Under the edge of a cabinet's lid opening, one bracket has to hold the foot of the lid's gas spring and the lid's safety switch.

Datum: x = 0 at the spring's foot pin, y = 0 at the outer end of the pin's stack, z = 0 at the underside of the gutter that carries the bracket.
- The gutter is 1.5 mm mild steel, its floor from y = -30 to -10, running along x.
- The pin lies along y at z = -33.5. It is a 6 mm shoulder screw with an M5 end. On it sit a 16.5 mm wide eye, a 10 mm spacer and 1 mm of play.
- The spring pushes with 80 N, mostly along x toward the rear (-x), and up to 26° from level.
- The eye is 13 mm in diameter and must swing freely.
- The switch has an M12 bush, upright at x = -130, y = 0, held by a nut 15 mm across flats.
- 400 a year, coated with the hood.

Both jobs hang from the same gutter, so one piece of 1.5 mm DC01, laser-cut and folded three times, does them and fixes the switch's place relative to the lid's spring.

The spring's foot sits in a trough 27.5 mm wide inside: eye 16.5, spacer 10, play 1. Its pin is held at both sides. One wall has a 6.4 mm hole for an M5 clinch nut, and the other a 6.3 mm hole for the 6 mm shoulder. Held in one thin wall only, the pin would twist that wall under load. The trough's floor is 10 mm below the pin, which clears the eye's 6.5 mm radius.

The push runs mainly along the gutter, so I make the trough and its flange 160 mm long that way. The 80 N at 33.5 mm below the weld gives only 2.7 N m.

A flat arm runs on from the flange to a pad 36 mm wide, with a 12.3 mm hole for the switch. The flange is welded under the gutter before coating.

The model, in CadQuery:

```python
"""Stay bracket. Under the gutter: its trough holds the foot of the gas spring from both sides, and its tab takes the lid's switch.

The brief's datum lies at x = -170, y = -166, z = 0 here; the axes point the same way.
"""

import cadquery as cq

WALL = 1.5
CLINCH = {4: (5.4, 7.9, 2), 5: (6.4, 8.7, 2), 6: (8.7, 11, 4)}  # hole, body, height
TOP_Z = 720
LID_HALF = 194
LID_DEPTH = 20
STAY_Y = -166
STAY_ENDS = [(-170, 665), (75, 705)]
STAY_EYE_W = 16.5
STAY_SPACER = 10
STAY_PLAY = 1
PIVOT_HOLE = 6.3  # for shoulder screws of 6
CLEVIS_W = STAY_EYE_W + STAY_SPACER + STAY_PLAY
LID_SWITCH_AT = (-300, -166)
LID_SWITCH_BUSH = (12, 13)


def pierce(d, at, plane="XY", origin=(0, 0, 0)):
    """A round hole through the sheet that lies at a plane."""
    return cq.Workplane(plane, origin=origin).moveTo(*at).circle(d / 2).extrude(3, both=True)


(x, z), (switch_x, switch_y), edge = STAY_ENDS[0], LID_SWITCH_AT, -LID_HALF
eye, cheek, root = z - TOP_Z + LID_DEPTH + WALL, STAY_Y + CLEVIS_W, STAY_Y - 4 * WALL
floor = eye - 10

# Folded sheet, with bends of WALL inside and 2 * WALL outside
trough = (
    cq.Workplane("YZ", origin=(x, 0, 0))
    .moveTo(edge, 0)
    .lineTo(STAY_Y - 2 * WALL, 0)
    .tangentArcPoint((2 * WALL, -2 * WALL))
    .lineTo(STAY_Y, floor + WALL)
    .tangentArcPoint((WALL, -WALL))
    .lineTo(cheek - WALL, floor)
    .tangentArcPoint((WALL, WALL))
    .lineTo(cheek, eye + 8)
    .lineTo(cheek + WALL, eye + 8)
    .lineTo(cheek + WALL, floor + WALL)
    .tangentArcPoint((-2 * WALL, -2 * WALL))
    .lineTo(STAY_Y + WALL, floor - WALL)
    .tangentArcPoint((-2 * WALL, 2 * WALL))
    .lineTo(STAY_Y - WALL, -2 * WALL)
    .tangentArcPoint((-WALL, WALL))
    .lineTo(edge, -WALL)
    .close()
    .extrude(80, both=True)
)

# Switch tab
tab = (
    cq.Workplane("XY")
    .polyline([
        (x, edge),
        (x, root),
        (switch_x + 18, root),
        (switch_x + 18, switch_y + 12),
        (switch_x - 18, switch_y + 12),
        (switch_x - 18, edge),
    ])
    .close()
    .extrude(-WALL)
    .edges("|Z")
    .filter(lambda e: e.Center().x < x - 80)
    .fillet(3)
)

result = (
    trough.union(tab)
    .cut(pierce(LID_SWITCH_BUSH[0] + 0.3, LID_SWITCH_AT))
    .cut(pierce(CLINCH[5][0], (x, eye), "XZ", (0, STAY_Y, 0)))
    .cut(pierce(PIVOT_HOLE, (x, eye), "XZ", (0, cheek, 0)))
)
```
